Two thin guard panels meet at an upright corner of a machine's base, and something has to join them from inside. Each panel is 1.5 mm aluminium, fixed with 4 mm blind rivets that need a total grip of 3 to 5 mm. Heights are above the frame rail on which your part stands: rivets at 15 and 72 mm, top of one panel at 87 mm, while the other goes on up to 219 mm. In both panels the rivets are 12 mm from the corner. Behind each panel a rivet reaches about 6 mm in from your part's outer face and swells to 6 mm across. The only load is a knee against the panel. It is wet there. Four a year.

This is a length of standard aluminium angle, 20 × 20 × 2 mm, sawn to 87 mm so that it stands on the rail and ends level with the lower panel. Bending sheet for it would gain nothing.

The 2 mm leg plus a 1.5 mm panel gives a grip of 3.5 mm. Each leg has two 4.1 mm holes, 15 mm from the ends and 12 mm from the corner. That leaves 8 mm to the leg's edge. It also lets the rivets of both legs sit at the same height: one set's swollen tails end 6 mm in, and the other's begin about 9 mm from the corner, so they miss each other by 3 mm.

6063 is the usual alloy for such angle and stands up to the damp.

CAD program (FreeCAD, mm):

```python
"""Lower corner strip. Height runs along x and counts from the ground; the top of the frame rail is at x = 141."""

import FreeCAD as App
import Part
from FreeCAD import Vector

T_PAD = 12.7
RIVET_HOLE = 4.1
WHEEL_D = 110
AXLE_Z = WHEEL_D / 2
BLOCK_H = 33.3
RAIL_H = 40
RAIL_Z = AXLE_Z + BLOCK_H + T_PAD
RAIL_TOP = RAIL_Z + RAIL_H
GUARD_STEP = 228
STRIP, STRIP_T, STRIP_HOLE, STRIP_END = 20, 2, 12, 15
LOWER_RIVETS = (RAIL_TOP + STRIP_END, GUARD_STEP - STRIP_END)


def angle_strip(start, end, in_y_leg, in_z_leg, leg=STRIP, gauge=STRIP_HOLE):
    """Aluminium angle along x, its corner on the axis."""
    points = [(0, 0), (leg, 0), (leg, STRIP_T), (STRIP_T, STRIP_T), (STRIP_T, leg), (0, leg), (0, 0)]
    profile = Part.Face(Part.makePolygon([Vector(start, y, z) for y, z in points]))
    strip = profile.extrude(Vector(end - start, 0, 0))
    holes = [
        Part.makeCylinder(RIVET_HOLE / 2, 3 * STRIP_T, Vector(x, gauge, -STRIP_T), Vector(0, 0, 1))
        for x in in_y_leg
    ] + [
        Part.makeCylinder(RIVET_HOLE / 2, 3 * STRIP_T, Vector(x, -STRIP_T, gauge), Vector(0, 1, 0))
        for x in in_z_leg
    ]
    return strip.cut(holes)


result = angle_strip(RAIL_TOP, GUARD_STEP, LOWER_RIVETS, LOWER_RIVETS)
Part.show(result)
```
